In a punch press, a belt-driven spindle turns a tool through a dog that slides out to engage it. Distances are from the frame plate's face toward the turret; minus is into the plate.

- Plate: 50 mm thick, with ball bearings 6206 (bore 30, 16 wide) at 0 to −16 and −34 to −50 mm, on either side of a fixed land.
- Pulley: bore 35 mm, from 5 to 70 mm, with a key 10 x 8 x 45 centred at 41 mm.
- Dog: 32 mm square shank, 26 mm long, that slides 14 mm. Its tip is at 89 mm when engaged and 75 mm when drawn back; its flange then lies at 101 mm.
- Behind the plate: a locknut 10.5 mm wide, then an air cylinder that turns with the spindle, both M30 x 1.5, ending at −72 mm. The cylinder's 10 mm rod runs through to the dog.
- 100 rpm, 120 N·m peak; the belt then pulls with 1.8 kN at 52.5 mm.
- 120 a year.

This spindle has to pass torque to a dog that slides inside it, and let a rod through its axis. It is turned from 42CrMo4, then milled for the dog and the key.

The head is 50 mm across and holds a square socket of 32.03 mm, 27 mm deep. The drawn-back dog fits in with 1 mm to spare, and 12 mm of its shank stay in the socket when it is engaged. At its rounded corners 4.6 mm of wall remains. The head's back is also the pulley's stop.

From there the diameters only fall, 34.98 mm for the pulley and 30 mm for the bearings, so everything slides on from the plate's side. The locknut draws both bearings against the plate's land.

An 11 mm hole clears the rod. The belt acts 60.5 mm from the nearer bearing's middle: 1.8·60.5 = 109 N·m, or 42 N/mm² in the hollow 30 mm seat.

The part in FreeCAD (millimetres):

```python
"""Rotator spindle.

z points into the frame plate, whose face lies at z = 235; a distance from that face toward the turret is 235 - z.
"""

import FreeCAD as App
import Part
from FreeCAD import Vector


def span(size, middle=0):
    return (middle - size / 2, middle + size / 2)


def corners(u, v):
    return [(u[0], v[0]), (u[1], v[0]), (u[1], v[1]), (u[0], v[1])]


KEYS = {18: (6, 6, 3.5), 20: (6, 6, 3.5), 22: (6, 6, 3.5), 30: (8, 7, 4), 35: (10, 8, 5), 38: (10, 8, 5), 40: (12, 8, 5), 50: (14, 9, 5.5)}  # DIN 6885: width, height, depth in the shaft
WORK_Z = 950  # top of the dies
CROWN_Z = (1305, 1355)
UPPER_DISC_Z = (30, 120)
PLATE_FACE = CROWN_Z[0] - WORK_Z - UPPER_DISC_Z[1]
PLATE_BACK = CROWN_Z[1] - WORK_Z - UPPER_DISC_Z[1]
PULLEY_KEY = (194, 45)
PULLEY_BORE = 35
WHEEL_PLAY = 0.02
DOG_Z = (102, 120)
DOG_STROKE = 14
DOG_SQUARE = 32
DOG_PLAY = 0.03
DOG_SOCKET, DOG_SOCKET_RADIUS, DOG_SOCKET_DEPTH = DOG_SQUARE + DOG_PLAY, 5.5, 27
SPINDLE_HEAD_Z = (DOG_Z[1] + DOG_STROKE, 165)
SPINDLE_END = PLATE_BACK + 22
SEAT_PRESS = 0.016


def turned(points):
    """A profile of (diameter, z) revolved about z."""
    profile = [Vector(d / 2, 0, z) for d, z in points]
    face = Part.Face(Part.makePolygon(profile + profile[:1]))
    return face.revolve(Vector(0, 0, 0), Vector(0, 0, 1), 360)


def shaft(start, *steps, lead=1, hole=0):
    """Steps of (diameter, up to z) from start upward, with a lead-in at both ends."""
    points, z = [], start
    for d, to in steps:
        points += [(d, z), (d, to)]
        z = to
    first, last = steps[0][0], steps[-1][0]
    return turned([(hole, start), (first - 2 * lead, start), (first, start + lead), *points[1:-1], (last, z - lead), (last - 2 * lead, z), (hole, z)])


def relief(d, pitch, shoulder, way=1):
    """The undercut between a shoulder and its outside thread."""
    return turned(corners((round(d - 1.6 * pitch, 1), d + 0.2), (shoulder, shoulder + way * 2 * pitch)))


def key_seat(d, z):
    """The round-ended pocket of a parallel key on +y of a shaft."""
    width, height, depth = KEYS[d]
    r, y = width / 2, d / 2 - depth
    low, high = min(z) + r, max(z) - r
    section = Part.Wire([
        Part.LineSegment(Vector(r, y, low), Vector(r, y, high)).toShape(),
        Part.Arc(Vector(r, y, high), Vector(0, y, high + r), Vector(-r, y, high)).toShape(),
        Part.LineSegment(Vector(-r, y, high), Vector(-r, y, low)).toShape(),
        Part.Arc(Vector(-r, y, low), Vector(0, y, low - r), Vector(r, y, low)).toShape(),
    ])
    return Part.Face(section).extrude(Vector(0, height, 0))


part = shaft(SPINDLE_HEAD_Z[0], (50, SPINDLE_HEAD_Z[1]), (PULLEY_BORE - WHEEL_PLAY, PLATE_FACE), (30 + SEAT_PRESS, PLATE_BACK), (30, SPINDLE_END), hole=11)  # M30 x 1.5 at its end
part = part.cut(relief(30, 1.5, PLATE_BACK - 2))

socket = Part.makeBox(DOG_SOCKET, DOG_SOCKET, DOG_SOCKET_DEPTH, Vector(-DOG_SOCKET / 2, -DOG_SOCKET / 2, SPINDLE_HEAD_Z[0]))
upright = [e for e in socket.Edges if e.BoundBox.ZLength > DOG_SOCKET_DEPTH / 2]
part = part.cut(socket.makeFillet(DOG_SOCKET_RADIUS, upright))

part = part.cut(key_seat(PULLEY_BORE, span(PULLEY_KEY[1], PULLEY_KEY[0])))

result = part.removeSplitter()
Part.show(result)
```
